The drive of a rack and pinion axis hangs on this part, which slides to set the tooth backlash and is then clamped to the carriage by four low-head M6 screws at 85 × 150 mm about the drive's axis. It lies in a 120 mm wide recess that guides it, must back off at least 5 mm along the 150 mm direction, and holds two units in line on its axis: on top a gearbox with an 80 × 3 mm spigot and four M6 screws on a 100 mm circle, below a bearing housing with a 60 × 3 mm spigot and six M4 threads on a 70 mm circle. The pinion pushes with 2,430 N, 82.5 mm below its underside; 300 are needed a year.

Gearbox and spindle share one axis only if their seats do, so both are bored in line: 60 mm through, opened to 80 mm for the top 3.5 mm. The housing's countersunk M4 screws sit in the floor of that step, 0.2 mm under it, where the gearbox's spigot covers them.

The thrust tilts the plate with 2,430 N × 82.5 mm = 200 N·m. I make it of C45, 10 mm thick, whose steel threads also stand up to gearbox changes. At 119.8 mm wide it has 0.1 mm a side in the recess.

Four slots, 6.6 mm wide with 10 mm between their end centres, give 5.3 mm of travel each way from the middle. Counterbores 5 mm deep sink the clamp heads. Milled from flat bar, it is zinc plated.

CAD program (build123d, mm):

```python
"""Adjusting plate."""

import math
from build123d import *

CLEAR = {3: 3.4, 4: 4.5, 5: 5.5, 6: 6.6}
CBORE = {3: 6.5, 4: 8, 5: 10, 6: 11}
CSK_HEAD = {4: (8.96, 2.5), 5: (11.2, 3)}  # ISO 10642: head, key
CSK_SINK = 0.2  # heads lie this far under the face
EDGE = 0.5  # broken edges and lead-ins
RECESS_L = 120
PLATE_L, PLATE_W, PLATE_T, PLATE_R = 180, RECESS_L - 0.2, 10, 5
SLOT_PITCH_X, SLOT_PITCH_Y, SLOT_RUN = 85, 150, 10
SLOT_CBORE_DEPTH = 5
GEAR_CIRCLE = 100
GEAR_SPIGOT_D = 80
SPIGOT_RECESS = 3.5
HOUSING_SPIGOT_D = 60
HOUSING_CIRCLE = 70


def bolt_circle(diameter, start=45, count=4):
    """Evenly spaced places on a circle."""
    angles = [math.radians(start + 360 * i / count) for i in range(count)]
    return [(diameter / 2 * math.cos(a), diameter / 2 * math.sin(a)) for a in angles]


HOUSING_SCREWS = bolt_circle(HOUSING_CIRCLE, 0, 6)

with BuildPart() as plate:
    with BuildSketch():
        RectangleRounded(PLATE_W, PLATE_L, PLATE_R)
        with GridLocations(SLOT_PITCH_X, SLOT_PITCH_Y, 2, 2):
            SlotCenterToCenter(SLOT_RUN, CLEAR[6], rotation=90, mode=Mode.SUBTRACT)
    extrude(amount=PLATE_T)
    with BuildSketch(Plane.XY.offset(PLATE_T)):
        with GridLocations(SLOT_PITCH_X, SLOT_PITCH_Y, 2, 2):
            SlotCenterToCenter(SLOT_RUN, CBORE[6], rotation=90)
    extrude(amount=-SLOT_CBORE_DEPTH, mode=Mode.SUBTRACT)
    # Planetary square 90 mount, in line with the seat of the housing's spigot
    with Locations((0, 0, PLATE_T)):
        CounterBoreHole(HOUSING_SPIGOT_D / 2, GEAR_SPIGOT_D / 2, SPIGOT_RECESS)
    rims = plate.edges(Select.LAST).filter_by(GeomType.CIRCLE).sort_by(Axis.Z)
    chamfer([rims[0], rims[-1]], EDGE)
    with Locations(*bolt_circle(GEAR_CIRCLE)):
        Hole(6 / 2)
    with Locations(*[(x, y, PLATE_T - SPIGOT_RECESS) for x, y in HOUSING_SCREWS]):
        CounterSinkHole(CLEAR[4] / 2, CSK_HEAD[4][0] / 2 + CSK_SINK, counter_sink_angle=90)

result = plate.part
```
